This arm snaps a breaker's pointer from "uncharged" to "charged" once its closing spring is past dead centre.

Seen from the front, uncharged, from the pointer's axis:

- Spindle: 12 mm, flats 8 mm apart that rise 23° to the right; 4 mm between shoulder and clip.
- A snail-shaped hub turns about an axis 23.7 mm left and 3.1 mm below, 9.8 mm behind the shoulder. Its 21.3 mm rim holds the arm back; past a step the radius is 8.5 mm. The hub may sit 1.5 mm off.
- The arm then turns 62° anticlockwise, onto a fixed 5 mm pin 13.4 mm left and 13.4 mm below.
- A spring anchored 99.2 mm left and 15.4 mm below pulls 28 N at 107 mm between pins, 16 N at 90 mm.
- The spindle's seal drags with about 0.07 N m.
- Life: 10,000 operations. Yearly need: 1,500.

A 5 mm follower pin, pressed into the arm 12 mm from the axis, rides on the hub. Uncharged, its centre is 21.3 + 2.5 = 23.8 mm from the hub's axis. Once the step has passed, the spring turns the arm 62° until the end of its slot meets the fixed pin. The follower is then 12.5 mm from the hub's axis and would touch at 11 mm, so the stop alone sets "charged".

The slot lies at 19 mm radius and is 5.3 mm wide. It allows 10° beyond "uncharged" as well, because a hub 1.5 mm out of place turns the arm by about 1.5 / 12 rad = 7°.

The spring's post is 16 mm out. At "charged", where the spring is weakest, its line passes 13 mm from the axis: 16 N x 13 mm = 0.21 N m, three times the seal's drag.

These loads are small, so 4 mm stainless 304 is enough and needs no coating. The laser cuts outline, slot and flats; the follower's hole is reamed for its press fit.

CAD program (build123d, mm):

```python
"""Flag arm. Turns the charge pointer. Its spring holds its pin on the flag hub, and then the end of its slot on the stop"""

import math
from build123d import *

CUT = Mode.SUBTRACT


def polar(radius, degrees):
    return Vector(radius * math.cos(math.radians(degrees)), radius * math.sin(math.radians(degrees)))


def heading(v):
    return math.degrees(math.atan2(v.Y, v.X))


DOWEL_FIT = 0.015  # a hole for a pressed dowel is reamed so much under size
FORK_PIN_D = 5
HAND = Vector(-123, 125)
CHARGE_FLAG = Vector(-161, 147)
CHARGE_FLAG_REST = 239
SPINDLE_D = 12
FLATS = 8
ARM_T = 4
POST_D = 4
MODULE = 1.5
WHEEL_TEETH = 66
PINION_TEETH = 20
CENTRES = MODULE * (WHEEL_TEETH + PINION_TEETH) / 2
HAND_SIDE = -17
CAM = HAND - polar(CENTRES, HAND_SIDE)
FLAG_TURN, FLAG_SPARE = 2 * (270 - CHARGE_FLAG_REST), 10  # of the charge pointer; the spare swing lets the hub sit 1.5 off its place
FOLLOWER = polar(12, heading(CAM - CHARGE_FLAG) - 75)
FLAG_POST = polar(16, 80)
FLAG_STOP = polar(19, 225)


def belted(*circles):
    """The face inside a belt laid anticlockwise round circles (centre, radius)."""
    circles = [(Vector(centre), radius) for centre, radius in circles]
    normals = [heading(b - a) - math.degrees(math.acos((ra - rb) / (b - a).length)) for (a, ra), (b, rb) in zip(circles, circles[1:] + circles[:1])]
    return joined_up([[c + polar(r, normals[k - 1] + (normals[k] - normals[k - 1]) % 360 * t) for t in (0, 0.5, 1)] for k, (c, r) in enumerate(circles)])


def joined_up(bends):
    """A face from arcs (three points) and corners (one), with straight lines between them."""
    edges = []
    for bend, after in zip(bends, bends[1:] + bends[:1]):
        if len(bend) == 3:
            edges.append(Edge.make_three_point_arc(*bend))
        if (after[0] - bend[-1]).length > 1e-6:
            edges.append(Edge.make_line(bend[-1], after[0]))
    face = Face(Wire(edges))
    return face if face.normal_at().Z > 0 else -face


def holes(d, *places):
    with Locations(*places):
        Circle(d / 2, mode=CUT)


def flatted_hole(way=0):
    """The hole for a spindle's end; its two flats lie along way."""
    r, corner = SPINDLE_D / 2 + 0.05, math.degrees(math.asin((FLATS + 0.1) / (SPINDLE_D + 0.1)))
    add(joined_up([[polar(r, way + end + t * corner) for t in (-1, 0, 1)] for end in (0, 180)]), mode=CUT)


def arc_slot(centre, radius, start, sweep, width):
    """The room that a pin of that width sweeps along an arc."""
    a, b, r = centre + polar(radius, start), centre + polar(radius, start + sweep), width / 2
    add(joined_up([[centre + polar(radius + r, start + sweep * t) for t in (0, 0.5, 1)], [b + polar(r, start + sweep + t) for t in (0, 90, 180)],
                   [centre + polar(radius - r, start + sweep * t) for t in (1, 0.5, 0)], [a + polar(r, start + t) for t in (180, 270, 360)]]), mode=CUT)


start, sweep = heading(FLAG_STOP) - FLAG_TURN, FLAG_TURN + FLAG_SPARE
with BuildPart() as part:
    with BuildSketch():
        add(belted(((0, 0), 10), (FLAG_POST, 6), *[(polar(FLAG_STOP.length, start + sweep * k / 3), 7) for k in range(4)]))
        arc_slot(Vector(), FLAG_STOP.length, start, sweep, FORK_PIN_D + 0.3)
        holes(FORK_PIN_D - DOWEL_FIT, FOLLOWER)
        holes(POST_D, FLAG_POST)
        flatted_hole(heading(FOLLOWER) + 90)
    extrude(amount=ARM_T)

result = part.part
```
